- In a robot's wrist, this shaft takes the drive from a splined shaft behind it to a mitre gear in front.
- Datum: the point where the mitre pair's axes cross.
- Mitre gear: 20 mm bore with two 6 mm keyways, from 17 to 37 mm, then a 1 mm shim. A circlip holds it.
- Bearings: needle, 20 mm bore, from 38 to 61 mm; ball, 25 mm bore, from 228 to 235 mm.
- Driving shaft: module 1, 22 teeth, 24 mm tip. It enters from behind, its end at 275 mm and its splines reaching to 299 mm. It must plug in blind.
- A hollow shaft surrounds all this at another speed: 30 mm bore from 61 to 228 mm, 38 mm bore from 243 mm on.
- 76 N m at peak, reversing. Greased.
- 150 a year.

The surrounding bores rule the outside. Between the bearings the stub is 24 mm across, 3 mm clear of the 30 mm bore. From 262 mm it widens to 36 mm for the socket, 1 mm clear of the 38 mm bore, which leaves 5.8 mm of wall over the splines.

The bearings go on from the front. The needle bearing stops on the 24 mm body and the ball bearing on a 29 mm shoulder. The mitre gear is shrunk on the 20 mm nose, with a circlip in front; the shim sets its mesh.

The socket is blind, so its teeth are slotted, and a 25 mm relief, 5 mm wide, gives the tool room to run out. A lead-in at the mouth guides the driving shaft.

Two keyseats leave a 13 mm core under the gear. Torsion there is 176 MPa at most, which is why it is quenched and tempered 42CrMo4, turned from bar.

CAD program (FreeCAD, mm):

```python
"""A6 stub."""

import math
import FreeCAD as App
import Part
from FreeCAD import Vector

UP = Vector(0, 0, 1)
EDGE = 0.5
KEYS = {6: (6, 3.5, 2.8)}  # DIN 6885 width: height, depth in shaft, in hub
TIGHT = 0.012
TAPER = math.tan(math.radians(20))  # of the lead-ins for lip seals and splines


def polar(radius, angle):
    return radius * math.cos(math.radians(angle)), radius * math.sin(math.radians(angle))


def spun(section):
    """The solid of an (r, z) section."""
    points = [Vector(r, 0, z) for r, z in section]
    return Part.Face(Part.makePolygon(points + points[:1])).revolve(Vector(0, 0, 0), UP, 360)


def key_solid(d, width, length, z):
    """A parallel key on the +x side of a shaft of diameter d, its middle at z."""
    height, depth, _ = KEYS[width]
    floor, r = d / 2 - depth, width / 2
    low, high = z - length / 2 + r, z + length / 2 - r
    a, b = Vector(floor, -r, low), Vector(floor, -r, high)
    c, e = Vector(floor, r, high), Vector(floor, r, low)
    slot = Part.Wire([
        Part.LineSegment(a, b).toShape(),
        Part.Arc(b, Vector(floor, 0, high + r), c).toShape(),
        Part.LineSegment(c, e).toShape(),
        Part.Arc(e, Vector(floor, 0, low - r), a).toShape(),
    ])
    return Part.Face(slot).extrude(Vector(height, 0, 0))


def half(r, module, count):
    """Half a tooth's angle at that radius, without backlash."""
    pressure, involute = math.radians(20), lambda a: math.tan(a) - a
    base = module * count / 2 * math.cos(pressure)
    return math.degrees(math.pi / 2 / count + involute(pressure) - involute(math.acos(min(base / r, 1))))


def spaces(module, count):
    """The outline of the socket's spaces."""
    bore, radius, tip = module * (count - 1), module * count / 2, module * (count + 2)
    flank = [(r, half(r, module, count)) for r in (bore / 2 - 0.1, radius, radius + module / 2, tip / 2 + 0.2)]
    tooth = [(r, -angle) for r, angle in flank] + flank[::-1]
    return [polar(r, 360 * k / count + angle) for k in range(count) for r, angle in tooth]


SMALL_MITRE_START, SMALL_MITRE_END = 17, 37
SMALL_BORE = 20
SHIM = 1  # behind each mitre gear; it is chosen in steps of 0.05 to set the mesh
SMALL_SEAT = SMALL_MITRE_END + SHIM
SMALL_NOSE = SMALL_MITRE_START - 3
SMALL_CLIP = (19, SMALL_MITRE_START - 1.3, 1.3)  # diameter, z, width
SOCKET_MODULE, SOCKET_COUNT = 1, 22
SOCKET_START, SOCKET_END = 277, 305
SOCKET_BORE = SOCKET_MODULE * (SOCKET_COUNT - 1)
SOCKET_RELIEF = 25  # the socket's diameter where the cutter runs out
LEAD = 4

seat_r = (SMALL_BORE + TIGHT) / 2
bearing_r = (25 + TIGHT) / 2
shoulder = SMALL_SEAT + 23
blank = spun([
    # outside
    (0, SMALL_NOSE),
    (seat_r - EDGE, SMALL_NOSE),
    (seat_r, SMALL_NOSE + EDGE),
    (seat_r, shoulder),
    (12 - EDGE, shoulder),
    (12, shoulder + EDGE),
    (12, 222),
    (bearing_r, 222),
    (bearing_r, 235),
    (14.5 - EDGE, 235),
    (14.5, 235 + EDGE),
    (14.5, 262),
    (18 - EDGE, 262),
    (18, 262 + EDGE),
    (18, SOCKET_END - LEAD),
    (18 - TAPER * LEAD, SOCKET_END),
    # bore
    (SOCKET_BORE / 2 + TAPER * LEAD, SOCKET_END),
    (SOCKET_BORE / 2, SOCKET_END - LEAD),
    (SOCKET_BORE / 2, 271),
    (0, 271),
])

d, z, width = SMALL_CLIP
groove = spun([(d / 2, z), (d, z), (d, z + width), (d / 2, z + width)])
relief = Part.makeCylinder(SOCKET_RELIEF / 2, 5, Vector(0, 0, 272))
part = blank.cut(groove).cut(relief)

seat = key_solid(SMALL_BORE, 6, 18, 27.5)
part = part.cut(seat).cut(seat.mirror(Vector(0, 0, 0), Vector(1, 0, 0)))

corners = [Vector(x, y, SOCKET_START) for x, y in spaces(SOCKET_MODULE, SOCKET_COUNT)]
socket = Part.Face(Part.makePolygon(corners + corners[:1])).extrude(Vector(0, 0, SOCKET_END - SOCKET_START))
part = part.cut(socket)

result = part
Part.show(result)
```
